This cover closes the underside of a robot's nose, round a belt drive and the lifting shaft. It is also what the tool meets if the lift overruns upward.

Origin: shaft axis, arm's flat underside; x runs rearward.

- Three M4 screws come from above at (-55.5, 0), (140, 13) and (140, -40), through a 1 mm gasket.
- The shaft is 20 across, with two straight and two helical ball grooves up to 1 mm deep. Round it turns a pulley 97 across, its lowest screws at z -37.
- A small pulley at (115, -12), flange 36 across down to z -34.5 and end screw to -41.3, moves 1.5 mm rearward for tension.
- Cables come down over an M20 socket at (61, -17) and M12 unions at (72, 8), (83, -7) and (56, 13).
- A 47 mm clamp on the tool rises to z -59 in work, measured over its eight screw heads; these stand 6 mm proud and lie within 45 mm. On overrun it must land on rubber, with 1,000 N.

Mist from below, IP55; 400 a year.

An overrun pushes up with 1,000 N, so the cover is structure. I sand cast it in A356 with 5 mm walls, mill it in two set-ups and paint it. The blow presses the cover against the arm, and its three screws don't carry it.

The round front has a radius of 59. Just behind it the wall comes to about 2 mm from the large pulley's belt, and so does the front screw's boss. The underside lies at z -49, and a 50 mm boss round the shaft at z -50.8. A recess there holds a rubber ring 6 thick, 8 mm beyond the clamp's working height. Over it the floor rises to z -39 as a hub, which also seats a 30 mm wiper and still passes 2 mm under the pulley's screws.

A 38 mm pocket, set 1.5 mm rearward, clears the small pulley's flange. The socket and unions go through the floor under their cables. The wiper scrapes only the round of the shaft; its ball grooves stay open, about 7 mm² in all, and by itself it would let mist in there. So dry purge air, about 20 l/min, has to blow out along the grooves whenever there is mist. Through 7 mm² that makes 48 m/s, and takes at least 1.4 kPa inside the arm. A fast 200 mm stroke down draws 63 cm³ of shaft out of some 10 litres of air, which costs less than 1 kPa, so the air still blows outward.

The air comes in at the robot's base, as the arm is hollow down to this cover. I have asked the base's designer to leave the inner plug out of one of the two spare air ports, and to feed that port through a fixed 0.6 mm nozzle, which passes about 20 l/min from the 7 bar supply. Without the nozzle the supply could burst the arm's covers. Until the base has both, the nose misses IP55 at the shaft against mist too.

The purge air keeps out mist, but not the water jet of IP55, which presses with about 22 kPa. Against jets the nose still misses IP55 at the shaft. A bellows from this cover to the tool would keep them out, but it needs a turning joint at the tool and room round the clamp. The lead engineer has to choose: the bellows, or a robot that must not be hosed at the shaft.

The part in build123d (millimetres):

```python
"""Nose cover. The brief's origin lies here at (-480, 0, 446); x and z run the same way."""

import math
from functools import cache
from build123d import *

LINK = 240
QUILL = (-2 * LINK, 0)
FRAME_FOOT = 446
NOSE_FOOT = 395.2
GASKET = 1
NOSE_RIM = FRAME_FOOT - GASKET
DRAFT = 1.3  # degrees, castings and mouldings
SLOPE = math.tan(math.radians(DRAFT))
LEAD_IN = 0.5  # chamfer of bores and spigots
PITCH = {3: 0.5, 4: 0.7, 5: 0.8, 6: 1, 8: 1.25, 10: 1.5}


def belt_span(teeth, n1, n2):
    """The distance between two pulleys on which an endless 5 mm belt is tight."""
    r1, r2, span = n1 * BELT_PITCH / math.tau, n2 * BELT_PITCH / math.tau, teeth * BELT_PITCH / 3
    for _ in range(20):
        a = math.asin((r1 - r2) / span)
        span = (teeth * BELT_PITCH - r1 * (math.pi + 2 * a) - r2 * (math.pi - 2 * a)) / (2 * math.cos(a))
    return span


def behind(place, distance, y):
    """The place on the line y that lies so far behind another."""
    return place[0] + math.sqrt(distance**2 - (y - place[1]) ** 2), y


PORT_D = 12
USER_D = 20
NOSE_THREAD = 8
NOSE_R, NOSE_CENTRE = 59, (-482, 0)
NOSE_TAIL = [(-475, -58), (-420, -47), (-336, -34), (-336, 12), (-395, 27), (-462, 55)]
NOSE_BEVEL = [(-336, 421), (-343, 396)]
NOSE_FACETS = [((-390, -41.3, 397), -70, 22), ((-338, -28, 425), -27, 26)]  # on the near side of its tail: a point, bearing, lean
NOSE_WALL, NOSE_FLOOR, NOSE_BOSS, NOSE_BOSS_D, NOSE_LUG = 5, 4.8, 1.8, 50, 9
NOSE_HUB, NOSE_BUFFER, NOSE_MARK = (80, 54, 407), (46, 31, 6), (27, 36, 3, 1)  # floor thickened over the rubber ring; zero mark for the tool's turn
NOSE_FLANGE, NOSE_FLANGE_Z = (-400, -333, -47, 20), 432  # round the tail, for its two screws
NOSE_SCREWS = [(-535.5, 0), (-340, 13), (-340, -40)]
NOSE_SOCKET, NOSE_PORTS = (-419, -17), [(-408, 8), (-397, -7), (-424, 13)]
WIPER_D, WIPER_W = 30, 4  # it leaves the shaft's ball grooves open; purge air blows out along them
BELT_PITCH = 5
NOSE_BELT = dict(teeth=88, wheels=(60, 20), z=414, width=30)  # pulls 630 N at the peak, and bears 840
COUNTER = behind(QUILL, belt_span(NOSE_BELT["teeth"], *NOSE_BELT["wheels"]), -12)
QUILL_D = 20
COUNTER_TRAVEL = 3
PULLEY_ROOM, PULLEY_ROOM_AT, PULLEY_ROOM_FLOOR = 38, (COUNTER[0] + COUNTER_TRAVEL / 2, COUNTER[1]), 410.5  # milled in the nose cover for the nose pulley's flange


def grown(points, by):
    """An anticlockwise polygon with its sides moved out."""
    out = []
    for before, here, after in zip([points[-1], *points], points, [*points[1:], points[0]]):
        a, b = (Vector(*here) - Vector(*before)).normalized(), (Vector(*after) - Vector(*here)).normalized()
        out.append((here[0] + by * (a.Y + b.Y) / (1 + a.dot(b)), here[1] - by * (a.X + b.X) / (1 + a.dot(b))))
    return out


def across(profile, flare=0.0, half=130):
    """An anticlockwise side profile (x, z) drawn across the arm; it grows by flare on its way from the middle to each side."""
    levels = ((-half, flare), (0, 0), (half, flare)) if flare else ((-half, 0), (half, 0))
    return Solid.make_loft([Wire.make_polygon([(x, y, z) for x, z in grown(profile, by)]) for y, by in levels], ruled=True)


def post(place, diameter, z0, z1, widen=0.0):
    """A round boss or bore from z0 up to z1; widen is its draft, as a slope."""
    plane = Plane((*place, z0))
    if widen:
        return Solid.make_cone(diameter / 2, diameter / 2 + widen * (z1 - z0), z1 - z0, plane)
    return Solid.make_cylinder(diameter / 2, z1 - z0, plane)


def turned(profile, place=(0, 0)):
    """A profile (radius, z) revolved about an upright axis."""
    return Solid.revolve(Face(Wire.make_polygon([(place[0] + r, place[1], z) for r, z in profile])), 360, Axis((*place, 0), (0, 0, 1)))


def bore(place, diameter, mouth, floor, lead=LEAD_IN):
    """A bore from its mouth to its floor, with a lead-in."""
    r, way = diameter / 2, math.copysign(1, floor - mouth)
    return turned([(0, mouth), (r + lead, mouth), (r, mouth + way * lead), (r, floor), (0, floor)], place)


def tap_drill(size):
    return {3: 2.5, 4: 3.3, 5: 4.2, 6: 5, 8: 6.8, 10: 8.5}[size]


def tapped(plane, places, size, depth):
    """Blind threads into a plane, against its normal; the drill goes three pitches deeper."""
    r, drilled = tap_drill(size) / 2, depth + 3 * PITCH[size]
    profile = [(0, 0), (size / 2, 0), (size / 2, -depth), (r, -depth), (r, -drilled), (0, -drilled - 0.6 * r)]
    return [plane * turned(profile, place) for place in places]


def facing_up(z):
    return Plane.XY.offset(z)


def cut(*tools):
    add(list(tools), mode=Mode.SUBTRACT)


def nose_outline(less=0.0):
    (x, y), r = NOSE_CENTRE, NOSE_R - less
    corners = grown([(x, -NOSE_R), *NOSE_TAIL, (x, NOSE_R / 2)], -less)[2:-2]
    ends = []
    for (px, py), side in ((corners[0], -1), (corners[-1], 1)):  # tangents to the round nose
        a = math.atan2(py - y, px - x) + side * math.acos(r / math.hypot(px - x, py - y))
        ends.append((x + r * math.cos(a), y + r * math.sin(a)))
    with BuildSketch() as outline:
        with BuildLine():
            Polyline(ends[0], *corners, ends[1])
            ThreePointArc(ends[1], (x - r, y), ends[0])
        make_face()
        fillet(outline.vertices().filter_by_position(Axis.X, -350, -320), 15 - less)
        fillet(outline.vertices().filter_by_position(Axis.X, -430, -380), 80 + less)
    return outline.sketch


def nose_body(wall, floor, top):
    (x0, z0), (x1, z1) = NOSE_BEVEL
    with BuildPart() as body:
        extrude(facing_up(top) * nose_outline(wall - SLOPE * (top - NOSE_RIM)), amount=top - floor, dir=(0, 0, -1), taper=DRAFT)
        cut(across([(x1 - wall - 2, z1 - 6), (-320, z1 - 6), (-320, z0 + 6), (x0 - wall + 2, z0 + 6)]))
        for point, bearing, lean in NOSE_FACETS:
            out = Vector(1, 0, 0).rotate(Axis.Y, lean).rotate(Axis.Z, bearing)
            split(bisect_by=Plane(point, z_dir=out).offset(-wall), keep=Keep.BOTTOM)
    return body.part


def nose_flange_outline():
    x0, x1, y0, y1 = NOSE_FLANGE
    with BuildSketch() as outline:
        with Locations(((x0 + x1) / 2, (y0 + y1) / 2)):
            RectangleRounded(x1 - x0 + 0.2, y1 - y0, 8)
    return outline.sketch


@cache
def nose_outside(stock=0):
    with BuildPart() as cover:
        add(nose_body(0, NOSE_FOOT + NOSE_BOSS, NOSE_RIM + stock))
        add(post(QUILL, NOSE_BOSS_D, NOSE_FOOT, NOSE_FOOT + NOSE_BOSS + 1, 0.3))
        extrude(facing_up(NOSE_FLANGE_Z) * nose_flange_outline(), amount=NOSE_RIM + stock - NOSE_FLANGE_Z, taper=-DRAFT)
    return cover.part


@cache
def nose_room(stock=0):
    floor = NOSE_FOOT + NOSE_BOSS + NOSE_FLOOR
    with BuildPart() as room:
        add(nose_body(NOSE_WALL, floor, NOSE_RIM + stock + 1))
        cut(post(NOSE_SCREWS[0], NOSE_LUG, floor - 1, NOSE_RIM + 6, -0.8 * SLOPE))
        cut(turned([(0, floor), (NOSE_HUB[0] / 2, floor), (NOSE_HUB[1] / 2, NOSE_HUB[2]), (0, NOSE_HUB[2])], QUILL))
    return room.part


floor, seat, (near, far, wide, deep) = NOSE_FOOT + NOSE_BOSS + NOSE_FLOOR, NOSE_FOOT + NOSE_BUFFER[2], NOSE_MARK
with BuildPart() as cover:
    add(nose_outside())
    cut(nose_room())
    cut(post(QUILL, QUILL_D + 2, NOSE_FOOT, NOSE_HUB[2]), post(QUILL, NOSE_BUFFER[0], NOSE_FOOT, seat), bore(QUILL, WIPER_D, seat, seat + WIPER_W))
    with BuildSketch(facing_up(NOSE_FOOT + NOSE_BOSS)):
        SlotCenterPoint((QUILL[0], (near + far) / 2), (QUILL[0], far - wide / 2), wide)
    extrude(amount=deep, mode=Mode.SUBTRACT)
    cut(post(NOSE_SOCKET, USER_D + 0.5, NOSE_FOOT, floor), *[post(p, PORT_D + 0.2, NOSE_FOOT, floor) for p in NOSE_PORTS])
    cut(post(PULLEY_ROOM_AT, PULLEY_ROOM, PULLEY_ROOM_FLOOR, NOSE_RIM), *tapped(facing_up(NOSE_RIM), NOSE_SCREWS, 4, NOSE_THREAD))

result = cover.part
```
